One part is to join the suction and pressure lines at the tail of a sprayer. The datum is the line of its rear ports, at the machine's centre, on the inner face of the tail panel.

- Rear: suction inlet G1/2 at -75 mm; G3/8 outlets to the left boom at -25, right boom at 25 and regulator at 75.
- Held to the panel by M6 screws at ±100 mm.
- Suction passes an M33 x 1.5 cartridge strainer, put in from below, and leaves upwards by G1/2 to the pump. The strainer reaches 84 mm into the part.
- Pump delivery returns from the front by G3/8, 18 L/min.
- Two G1/2 cartridge valves stand over the boom outlets. Each has a 12 mm cage reaching 26 mm deep, then a 10 mm nose whose O-ring, 10.7 mm across in its groove, lies 29.5 mm deep.
- The regulator's line is always open.
- Room with fittings: 240 mm wide, 95 mm deep, 32 mm below the datum, 125 mm above.
- Up to 8 bar; crop chemicals. 150 a year.

Pipe fittings would need a dozen joints here. I mill one acetal block, 220 x 60 mm, which resists water, cuts clean threads and needs no coating.

It runs from 22 mm below the ports to 40 mm above. Only the strainer needs more, so that end rises to 80 mm and the rest is milled down. The strainer's bore links the rear inlet with the top outlet.

On the pressure side an 11.5 mm gallery, drilled from the right end, joins the pump's port, both valve cavities and the regulator's way. It stops at the left valve, leaving over 20 mm of solid plastic before the suction side. A plug closes its mouth, and another the drilling over the regulator's port.

Each valve's nose enters a reamed 10 mm way. A 60 degree cone, 11.5 mm at its mouth, leads the O-ring in uncut. At 8 bar the thinnest outer wall, 8.7 mm above the threaded ports on the gallery's line, sees about 1.3 MPa, reckoned as a thick-walled tube; acetal yields at about 60.

The part in CadQuery (millimetres):

```python
"""Manifold. Origin on the rear face, on the line of the four ports. The strainer's tower and the pressure side don't meet."""

import cadquery as cq

PORT_D = 16.66
PORT_CORE = 15.25
WIDE_D = 20.96
WIDE_CORE = 19.1
SUCTION_X = -75
FEED_X = 25
RETURN_X = 75
MANIFOLD_SCREW_X = 100
PORT_XS = (-FEED_X, FEED_X, RETURN_X)
MANIFOLD_HALF, MANIFOLD_D, MANIFOLD_LOW, MANIFOLD_HIGH = 110, 60, -22, 40  # from the ports' line
TOWER_X, TOWER_HIGH = -48, 80  # the strainer's end stands higher
GALLERY_Z, GALLERY_D, WAY_D, PORT_TAP, PORT_DRILL, WIDE_TAP, WIDE_DRILL = 23, 11.5, 10, 11, 15, 13, 18
CAVITY_DEPTH = 26
LEAD_IN_D, LEAD_IN_ANGLE = 11.5, 60  # the cone that leads the O-ring on each valve's nose into its reamed way
VALVE_WAY_DEPTH = MANIFOLD_HIGH + 4  # the reamer runs out below the ports' line
STRAINER_D = 33
STRAINER_CORE = 31.5
STRAINER_TOP = 64
SCREW_TAP = 15
SCREW_DRILL = 19
WAY_DEPTH = MANIFOLD_D / 2 + 4
SIDES = (-1, 1)
UP = (0, 0, 1)
DOWN = (0, 0, -1)
LEFT = (-1, 0, 0)
BACK = (0, -1, 0)

middle = MANIFOLD_D / 2

# the faces that are drilled, each with its normal outward
rear = cq.Workplane(cq.Plane((0, 0, 0), DOWN, BACK))
front = cq.Workplane("ZX", origin=(0, MANIFOLD_D, 0))
end = cq.Workplane(cq.Plane((MANIFOLD_HALF, 0, 0), UP, (1, 0, 0)))
top = cq.Workplane("XY", origin=(0, 0, MANIFOLD_HIGH))
tower_top = cq.Workplane("XY", origin=(0, 0, TOWER_HIGH))
underside = cq.Workplane(cq.Plane((0, 0, MANIFOLD_LOW), LEFT, DOWN))
cavity_floor = cq.Workplane("XY", origin=(0, 0, MANIFOLD_HIGH - CAVITY_DEPTH))


def bore(body, face, mouths, d, depth):
    return body.copyWorkplane(face).pushPoints(mouths).hole(d, depth)


def port(body, face, mouths, depth, d=WAY_D):
    body = bore(body, face, mouths, PORT_D, PORT_TAP)
    body = bore(body, face, mouths, PORT_CORE, PORT_DRILL)
    return bore(body, face, mouths, d, depth)


def wide_port(body, face, mouths, depth=WIDE_DRILL):
    body = bore(body, face, mouths, WIDE_D, WIDE_TAP)
    return bore(body, face, mouths, WIDE_CORE, depth)


part = (
    cq.Workplane("XZ")
    .polyline([
        (-MANIFOLD_HALF, MANIFOLD_LOW),
        (MANIFOLD_HALF, MANIFOLD_LOW),
        (MANIFOLD_HALF, MANIFOLD_HIGH),
        (TOWER_X, MANIFOLD_HIGH),
        (TOWER_X, TOWER_HIGH),
        (-MANIFOLD_HALF, TOWER_HIGH),
    ])
    .close()
    .extrude(-MANIFOLD_D)
)

# suction: in at the rear, up through the strainer, out at the top
part = wide_port(part, rear, [(0, SUCTION_X)])
part = wide_port(part, tower_top, [(SUCTION_X, middle)])
part = bore(part, underside, [(-SUCTION_X, middle)], STRAINER_D, PORT_TAP)
part = bore(part, underside, [(-SUCTION_X, middle)], STRAINER_CORE, STRAINER_TOP - MANIFOLD_LOW)

# pressure: in at the front, along the gallery, down through two valves to the booms, and always open to the regulator
part = port(part, front, [(GALLERY_Z, -FEED_X)], middle)
part = port(part, end, [(GALLERY_Z, -middle)], MANIFOLD_HALF + FEED_X, GALLERY_D)
part = port(part, top, [(RETURN_X, middle)], MANIFOLD_HIGH)
part = port(part, rear, [(0, x) for x in PORT_XS], WAY_DEPTH)

valves = [(side * FEED_X, middle) for side in SIDES]
part = wide_port(part, top, valves, CAVITY_DEPTH)
part = (
    part.copyWorkplane(cavity_floor)
    .pushPoints(valves)
    .cskHole(WAY_D, LEAD_IN_D, LEAD_IN_ANGLE, VALVE_WAY_DEPTH - CAVITY_DEPTH)
)

screws = [(0, side * MANIFOLD_SCREW_X) for side in SIDES]
part = bore(part, rear, screws, 6, SCREW_TAP)
part = bore(part, rear, screws, 5, SCREW_DRILL)

result = part
```
